A drone's liquid tank hangs between four tubular legs; this part joins it to one leg. Datum: a point on the leg's axis. z runs along the leg, and the tank lies toward -x.

- Leg: 20 mm outside, with a 4.5 mm hole through it along x, and a 3 mm hole in its -y side, both at z = 0.
- Tank: a flat face at x = -16, 29 mm along y and 42 mm along z. Two grooves run along y at z = ±8.5, 3.2 mm wide and 3 mm deep. An M4 nut is at its centre. The tank slides in along y.
- Toward +y, a channel 12 mm wide inside starts at y = 13. An M3 screw crosses it along x at y = 18: its head passes through a 6 mm hole in the channel's +x wall, and its nut bears on the outside of the -x wall. Inside, the channel's web lies at z = 6 on two of the legs, and at z = -6 on the other two.
- Load in a 2 g landing: 135 N along the leg, and up to 100 N pulling the tank away from it.
- Pesticide, sun, vibration. 120,000 a year.

The part has to clamp a tube, fill a channel and hold a tank, which one moulding in PA6-GF30 can do. The mould parts at z = 0 and opens along z: cores in its two halves form bore, slit and pip, and slides along x form ledges and screw holes.

A collar 26 mm long, with a 20.15 mm bore, is slit 1.6 mm wide. Its two ears are 11.9 mm wide together and lie in the channel, where the M3 screw draws them shut. A pip 0.6 mm high clicks into the leg's side hole and sets height and angle before that.

Toward the tank stands a pad of 29 x 42 x 2.6 mm, joined to the collar by a 10 mm neck. Two ledges, 3 mm thick and 2.5 mm high, enter the tank's grooves and carry its weight: 135 N over 2 x 27 x 3 mm is 0.8 MPa of shear. The M4 bolt runs through collar and leg, and takes the pull away from the leg.

The part in CadQuery (millimetres):

```python
"""Tank bracket."""

import math
import cadquery as cq

DRAFT = 0.6  # pad and neck; the bore is straight
SIDE_DRAFT = 1.0  # the collar's outside
CLEAR = {3: 3.4, 4: 4.5, 5: 5.5, 6: 6.6}  # ISO 273 medium
LEAD_IN = 0.5
LEG_D = 20
LEG_BORE = 20.15
RUNG = 15
RUNG_WALL = 1.5
CLAMP_D, CLAMP_LEN, EAR_TIP, EAR_H, EAR_SCREW, SLIT = 25, 26, 22.5, 11, 18, 1.6
EARS_W = RUNG - 2 * RUNG_WALL - 0.1
PIP_HOLE_D, PIP_H = 3, 0.6  # each collar clicks into a hole of its leg
PAD_X, PAD, PAD_T, PAD_NECK = -16, (29, 42), 2.6, 10
LEDGE_Z = 8.5
LEDGE_T = 3
LEDGE_H = 2.5


def tan(degrees):
    return math.tan(math.radians(degrees))


def rod(start, d, length):
    """A rod along +x."""
    return cq.Workplane("YZ", origin=start).circle(d / 2).extrude(length)


def rib(a, b, height, t):
    """A drafted rib from a to b along x, t thick at its tip."""
    length, grow = b - a, height * tan(DRAFT)
    return (
        cq.Workplane("XY", origin=((a + b) / 2, 0, 0))
        .rect(length + 2 * grow, t + 2 * grow)
        .workplane(offset=height)
        .rect(length, t)
        .loft(ruled=True)
    )


ears = cq.Workplane("XY").box(EARS_W, EAR_TIP, EAR_H, centered=(True, False, True))

pad = (
    cq.Workplane("XY", origin=(PAD_X + PAD_T / 2, 0, 0))
    .rect(PAD_T, PAD[0])
    .extrude(PAD[1] / 2, both=True, taper=DRAFT)
)
neck = rib(PAD_X + 1.5, -LEG_D / 2 + 2, CLAMP_LEN / 2 - 1, PAD_NECK)
ledges = (
    cq.Workplane("YZ", origin=(PAD_X + 1, 0, 0))
    .rarray(1, 2 * LEDGE_Z, 1, 2)
    .rect(PAD[0] - 2, LEDGE_T)
    .extrude(-LEDGE_H - 1)
    .edges("|X")
    .chamfer(LEAD_IN)
)

bore = cq.Workplane("XY").circle(LEG_BORE / 2).extrude(CLAMP_LEN, both=True)
pip = PIP_HOLE_D / 2 - 0.05
pip_cone = cq.Workplane(
    obj=cq.Solid.makeCone(
        pip + PIP_H,
        pip - PIP_H,
        2 * PIP_H,
        cq.Vector(0, -LEG_D / 2 - PIP_H, 0),
        cq.Vector(0, 1, 0),
    )
)
slit = cq.Workplane("XY").box(SLIT, EAR_TIP, 2 * CLAMP_LEN, centered=(True, False, True))

clamp = (
    cq.Workplane("XY")
    .circle(CLAMP_D / 2)
    .extrude(CLAMP_LEN / 2, both=True, taper=SIDE_DRAFT)
    .union(ears)
    .union(pad)
    .union(neck)
    .union(neck.mirror("XY"))
    .union(ledges)
    .union(rod((0, 0, 0), 10, CLAMP_D / 2))
    .cut(rod((PAD_X, 0, 0), CLEAR[4], 50))
    .cut(bore)
    .union(pip_cone)
    .cut(slit)
    .cut(rod((-RUNG, EAR_SCREW, 0), CLEAR[3], 2 * RUNG))
)

result = clamp
```
